- Upper shell of a laboratory shaker. It holds controls and sockets and carries the cover.
- Datum: bench under the spindle; x right, y back, z up, mm.
- Base rim: 275x333 at z 58, centred on y 30.5; M5 screws at (±127, 30.5±156).
- Cover: 295x346x2, centred on y 26, top at z 172, over a 2 mm gasket squeezed to 1.7. M4 screws at x ±139, y -108, 26, 160, and at (±76, 189). Its front edge, with screws at x ±76, needs support too.
- Front, about z 120.5: film 256x73; windows 31x14 at x -35.5, 32; keys at x -6.5, 61, 80, 99, y ±8.3; switch 27.5x12 at (-99, -14.5). A display board behind spans x -56 to 108, on M3 screws at x -20, 80, y ±19.
- Rear, about z 120.5, seen from behind: C14 inlet 27.5x32 at (108, -20); serial socket 19.5x11 at (-108, 18); M4 protective earth stud at (108, 25).
- Heat must escape; ethanol wiping; 40 N hand force.
- 2,000 yearly; one large tool.

Openings in two walls, a recess and eight screw posts would take many sheet parts. One die casting in A380 has them all, and the budget allows its tool.

Walls are 4.5 mm. The shell narrows downward by 0.75°, so the core leaves through the open top; slides form the front recess and rear openings. Below z = 69 it steps in to meet the base, where 4 mm lugs take the M5 screws.

Eight ribs inside carry the cover. Each ends at z = 168.3 with an 8 mm stop rising to 170. The cover is screwed down on the stops, so the gasket there is squeezed to 1.7 mm. The front has no ribs, since one at x = 76 would run through the display board. Two countersunk M3 holes there take a separate rail.

The film's recess is 1.4 mm deep, which keeps its edge away from wiping cloths. Thirteen rear slots, 4 x 56 mm, let heat out.

The model, in CadQuery:

```python
"""Housing."""

from math import radians, tan
import cadquery as cq

DRAFT = 0.75
HEADS = {"ISO7380": {4: (7.6, 2.2), 6: (10.5, 3.3)}, "ISO4762": {3: (5.5, 3), 4: (7, 4), 5: (8.5, 5), 6: (10, 6)},
         "ISO7045": {3: (5.6, 2.4)}, "ISO10642": {3: (6.72, 1.86)}}  # across, high
PITCH = {3: 0.5, 4: 0.7, 5: 0.8, 6: 1, 8: 1.25, 28: 1}
CLEAR = {3: 3.4, 4: 4.5, 5: 5.5, 6: 6.6}
SINK_D = HEADS["ISO10642"][3][0]
CORNERS = [(-1, -1), (1, -1), (1, 1), (-1, 1)]  # from the front left, anticlockwise
NECK_Z = 58
BODY_Z = 69
TOP_Z = 172
BASE_W = 275
BASE_L = 333
BASE_Y = 30.5
WALL = 4.5
PILASTER = 9
CASE_SCREWS = [(127 * a, BASE_Y + 156 * b) for a, b in CORNERS]
HOUSING_W, HOUSING_L, HOUSING_Y, EDGE_R, LUG_T = 305, 356, 26, 4, 4
SHEET = 2
SIDE_SCREWS = [(139 * a, HOUSING_Y + 134 * k) for a in (-1, 1) for k in (-1, 0, 1)]
FRONT_SCREWS = [(76 * a, HOUSING_Y - 163) for a in (-1, 1)]
REAR_SCREWS = [(x, 2 * HOUSING_Y - y) for x, y in FRONT_SCREWS]
GASKET_SET = 1.7
STOP_D = 8
PANEL_Z = 120.5
PANEL_W = 256
PANEL_H = 73
PANEL_R = 6
RECESS = 1.4
WINDOWS, WINDOW_W, WINDOW_H, WINDOW_LAP, WINDOW_T = [(-35.5, 0), (32, 0)], 31, 14, 2, 0.5
KEYS = [(x, y) for x in (-6.5, 61, 80, 99) for y in (8.3, -8.3)]
KEY = 12
ROCKER_AT, ROCKER_CUT = (-99, -14.5), (27.5, 12)
DISPLAY_SCREWS = [(x, y) for x in (-20, 80) for y in (-19, 19)]
RAIL_SCREWS = [(-60, 32), (60, 32)]
INLET_AT, INLET_CUT, INLET_PITCH = (108, -20), (27.5, 32), 36  # IEC 60320 C14
SERIAL_AT, SERIAL_CUT, SERIAL_PITCH = (-108, 18), (19.5, 11), 25  # D-sub, shell size E
EARTH_AT = (108, 25)
VENTS, VENT = [(9 * k, 0) for k in range(-6, 7)], (4, 56)
INLET_SCREWS = [(INLET_AT[0] + a * INLET_PITCH / 2, INLET_AT[1]) for a in (-1, 1)]
SERIAL_SCREWS = [(SERIAL_AT[0] + a * SERIAL_PITCH / 2, SERIAL_AT[1]) for a in (-1, 1)]
LEAN = tan(radians(DRAFT))


def wall(y, top, z, side):
    """The outer face of a drafted wall that passes through y at height top; side -1 is the front, 1 the rear."""
    return cq.Plane(origin=(0, y - side * LEAN * (top - z), z), xDir=(-side, 0, 0), normal=(0, side, -LEAN))


PANEL = wall(HOUSING_Y - HOUSING_L / 2 + RECESS, TOP_Z, PANEL_Z, -1)  # floor of the recess
REAR = wall(HOUSING_Y + HOUSING_L / 2, TOP_Z, PANEL_Z, 1)
RIB_Z = TOP_Z - SHEET - GASKET_SET


def rounded(w, h, r, *centres):
    """Rectangles with rounded corners about the centres."""
    return cq.Sketch().push(centres or [(0, 0)]).rect(w, h).reset().vertices().fillet(r)


def drafted(sketch, z0, z1, angle=DRAFT, plane="XY"):
    """The sketch at height z0, run to z1 and narrowing by the draft angle."""
    return cq.Workplane(plane).workplane(offset=z0).placeSketch(sketch).extrude(z1 - z0, taper=angle)


def tapped(d, depth):
    """A blind thread down from z = 0, drilled three pitches deeper."""
    core, deep = (d - PITCH[d]) / 2, depth + 3 * PITCH[d]
    return (
        cq.Workplane("XZ")
        .polyline([(0, 0), (d / 2, 0), (d / 2, -depth), (core, -depth), (core, -deep), (0, -deep - 0.6 * core)])
        .close()
        .revolve(360, (0, 0, 0), (0, 1, 0))
    )


def cast_neck():
    neck = drafted(rounded(BASE_W, BASE_L, 3, (0, BASE_Y)), BODY_Z, NECK_Z)
    # the panels between the pilasters are widest at the bottom
    grow = 2 * (BODY_Z - NECK_Z) * LEAN
    ends = (
        cq.Sketch()
        .push([(0, BASE_Y - BASE_L / 2), (0, BASE_Y + BASE_L / 2)])
        .rect(BASE_W - 2 * PILASTER + grow, 2.5 + grow)
    )
    sides = (
        cq.Sketch()
        .push([(-BASE_W / 2, BASE_Y), (BASE_W / 2, BASE_Y)])
        .rect(2.5 + grow, BASE_L - 2 * PILASTER + grow)
    )
    return neck.cut(drafted(ends, NECK_Z, BODY_Z)).cut(drafted(sides, NECK_Z, BODY_Z))


def cast_hollow():
    room = rounded(HOUSING_W - 2 * WALL, HOUSING_L - 2 * WALL, 2.5, (0, HOUSING_Y))
    throat = rounded(BASE_W - 2 * WALL, BASE_L - 2 * WALL, 2, (0, BASE_Y))
    opening = (
        cq.Sketch()
        .push([(0, BASE_Y)])
        .rect(BASE_W - 2 * WALL - 3, BASE_L - 2 * WALL - 3)
        .reset()
        .push([(x + 3 * a, y + 3 * b) for (x, y), (a, b) in zip(CASE_SCREWS, CORNERS)])
        .rect(18, 18, mode="s")
        .reset()
        .vertices()
        .fillet(3)
    )
    hollow = (
        drafted(room, TOP_Z, BODY_Z + WALL)
        .faces("<Z").edges().fillet(0.9)
        .union(drafted(throat, BODY_Z + WALL, NECK_Z + LUG_T, 2))
        .union(drafted(opening, NECK_Z + LUG_T, NECK_Z, 3))
    )
    # ribs that carry gasket and cover
    stop = cq.Solid.makeCone(STOP_D / 2, STOP_D / 2 - 0.1, GASKET_SET, cq.Vector(0, 0, RIB_Z))
    rib = (
        drafted(cq.Sketch().circle(5.4), NECK_Z, RIB_Z)
        .union(drafted(cq.Sketch().push([(10, 0)]).rect(20, 6), NECK_Z, RIB_Z))
        .union(cq.Workplane(obj=stop))
    )
    for x, y in SIDE_SCREWS + REAR_SCREWS:
        turn = 90 if (x, y) in REAR_SCREWS else 180 * (x < 0)
        hollow = hollow.cut(rib.rotate((0, 0, 0), (0, 0, 1), turn).translate((x, y, 0)))
    return hollow


def cast_housing():
    plan = rounded(HOUSING_W, HOUSING_L, 6.5, (0, HOUSING_Y))
    housing = (
        drafted(plan, TOP_Z, BODY_Z)
        .faces("|Z").edges().fillet(EDGE_R)
        .union(cast_neck())
        .cut(cast_hollow())
    )

    recess = rounded(PANEL_W + 1.4, PANEL_H + 1.4, PANEL_R + 0.7)
    panes = rounded(WINDOW_W + 2 * WINDOW_LAP + 1, WINDOW_H + 2 * WINDOW_LAP + 1, 1.5, *WINDOWS)
    front = [
        rounded(WINDOW_W + 1.5, WINDOW_H + 1.5, 1, *WINDOWS),
        cq.Sketch().push(KEYS).circle(KEY / 2 - 1.5),
        rounded(ROCKER_CUT[0] + 0.4, ROCKER_CUT[1] + 0.4, 0.5, ROCKER_AT),
    ]
    housing = housing.cut(drafted(recess, RECESS + 1, 0, 5, PANEL))
    for sketch in front:
        housing = housing.cut(drafted(sketch, 0, RECESS - WALL - 0.5, 3, PANEL))
    housing = housing.cut(drafted(panes, 0, -WINDOW_T - 0.1, 3, PANEL))

    rear = [rounded(w + 0.5, h + 0.5, 2, at) for at, (w, h) in ((INLET_AT, INLET_CUT), (SERIAL_AT, SERIAL_CUT))]
    rear.append(rounded(*VENT, 1.5, *VENTS))
    for sketch in rear:
        housing = housing.cut(drafted(sketch, 0.1, -WALL - 0.5, 3, REAR))
    return housing


housing = cast_housing()
for x, y in SIDE_SCREWS + REAR_SCREWS:
    housing = housing.cut(tapped(4, 10).translate((x, y, TOP_Z - SHEET)))

result = (
    housing
    .copyWorkplane(cq.Workplane("XY", origin=(0, 0, NECK_Z + LUG_T)))
    .pushPoints(CASE_SCREWS)
    .hole(CLEAR[5], LUG_T)
    .copyWorkplane(cq.Workplane(PANEL))
    .pushPoints(DISPLAY_SCREWS + RAIL_SCREWS)
    .cskHole(CLEAR[3], SINK_D, 90, WALL)
    .copyWorkplane(cq.Workplane(REAR))
    .pushPoints(INLET_SCREWS + SERIAL_SCREWS)
    .hole(3, WALL + 1)
    .copyWorkplane(cq.Workplane(REAR))
    .pushPoints([EARTH_AT])
    .hole(CLEAR[4], WALL + 1)
)
```
